On a tracked mine flail, hydraulic hoses form a rolling loop behind a side door. A split acetal clamp holds the fixed end of each loop. This part lies on top of the clamp and passes the bolt force into it.

- Datum: the middle of the clamp's top face. That face is flat for 113 mm across the hoses and 20 mm along them.
- Two M6 x 65 bolts pass through the clamp, 25 mm each side of the datum.
- The clamp is 48 mm high. Below it is a seat 12 mm thick, tapped right through.
- Each bolt is tightened to 2.5 kN. The acetal must not creep under it.
- Damp, dust and oil mist.
- 80 a year.

Under bare bolt heads the acetal would see about 90 MPa and creep until the hoses slip. A plate of 108 x 20 mm, just inside the clamp's flat top, brings that down to 2.4 MPa.

It is 6 mm thick for two reasons. If the clamp presses back evenly, the ends bend the section at the bolt holes to about 240 MPa, which S355 takes. And 65 - 48 - 6 leaves 11 mm of bolt in the 12 mm seat, so nothing sticks out below.

The holes are 6.6 mm, plain clearance, since the thread is in the seat. Corners have a 3 mm radius. The plate is laser-cut in one pass, then zinc-plated against the damp.

CAD program (build123d, mm):

```python
"""Loop clamp plate. The origin is the middle of the clamp, 24 mm below the datum on its top face; x runs along the hoses, z away from the seat."""

from math import radians, sin, tan
from build123d import *

def oblong(x0, x1, z0, z1, r=0):
    return [(x0, z0, r), (x1, z0, r), (x1, z1, r), (x0, z1, r)]


SIDES = (-1, 1)
METRIC = {
    4: (0.7, 4.5, 7, 2.8, 3.2, 4.4),
    5: (0.8, 5.5, 8, 3.5, 4.7, 6.2),
    6: (1, 6.6, 10, 4, 5.2, 7),
    8: (1.25, 9, 13, 5.3, 6.8, 9.2),
    10: (1.5, 11, 16, 6.4, 8.4, 11.4),
    12: (1.75, 13.5, 18, 7.5, 10.8, 14.4),
    16: (2, 17.5, 24, 10, 14.8, 19.6),
}
CLEAR = {m: row[1] for m, row in METRIC.items()}
CLAMP_H = 24
CLAMP_T = 20
CLAMP_PLATE_T = 6
LOOP_PITCH = 46


def flat(corners):
    """The face inside an outline, its corners rounded as they say."""
    spots = [Vector(c[0], c[1]) for c in corners]
    edges, ends = [], []
    for k, corner in enumerate(corners):
        here, r = spots[k], corner[2] if len(corner) > 2 else 0
        back, on = ((spots[(k + i) % len(spots)] - here).normalized() for i in (-1, 1))
        half = radians(back.get_angle(on)) / 2
        ends.append((here + back * (r / tan(half)), here + on * (r / tan(half))))
        if r:
            crown = here + (back + on).normalized() * (r / sin(half) - r)
            edges.append(Edge.make_three_point_arc(ends[k][0], crown, ends[k][1]))
    edges += [Edge.make_line(a[1], b[0]) for a, b in zip(ends, ends[1:] + ends[:1]) if (a[1] - b[0]).length > 1e-6]
    face = Face(Wire.combine(edges, 1e-5)[0])
    return face if face.normal_at().Z > 0 else -face


class Outline(BaseSketchObject):
    def __init__(self, corners, mode=Mode.ADD):
        super().__init__(flat(corners), mode=mode)


def holes(centres, d):
    """Round holes in the sketch at hand."""
    with Locations(*centres):
        Circle(d / 2, mode=Mode.SUBTRACT)


def plan(z):
    return Plane.XY.offset(z)


def cut_plate(plane, corners, t, *drilled):
    """A flat plate about its middle plane, with holes given as (centres, diameter)."""
    with BuildPart() as part:
        with BuildSketch(plane):
            Outline(corners)
            for centres, d in drilled:
                holes(centres, d)
        extrude(amount=t / 2, both=True)
    return part.part


def way_outline(way, margin):
    w, h, r = way
    return oblong(-w / 2 - margin, w / 2 + margin, -h / 2 - margin, h / 2 + margin, r + margin)


def clamp_bolts(pitch):
    return [(0, s * (pitch / 2 + 2)) for s in SIDES]


pitch = LOOP_PITCH
hole = CLEAR[6]

result = cut_plate(plan(CLAMP_H + CLAMP_PLATE_T / 2), way_outline((CLAMP_T, 2 * pitch + 16, 3), 0), CLAMP_PLATE_T, (clamp_bolts(pitch), hole))
```
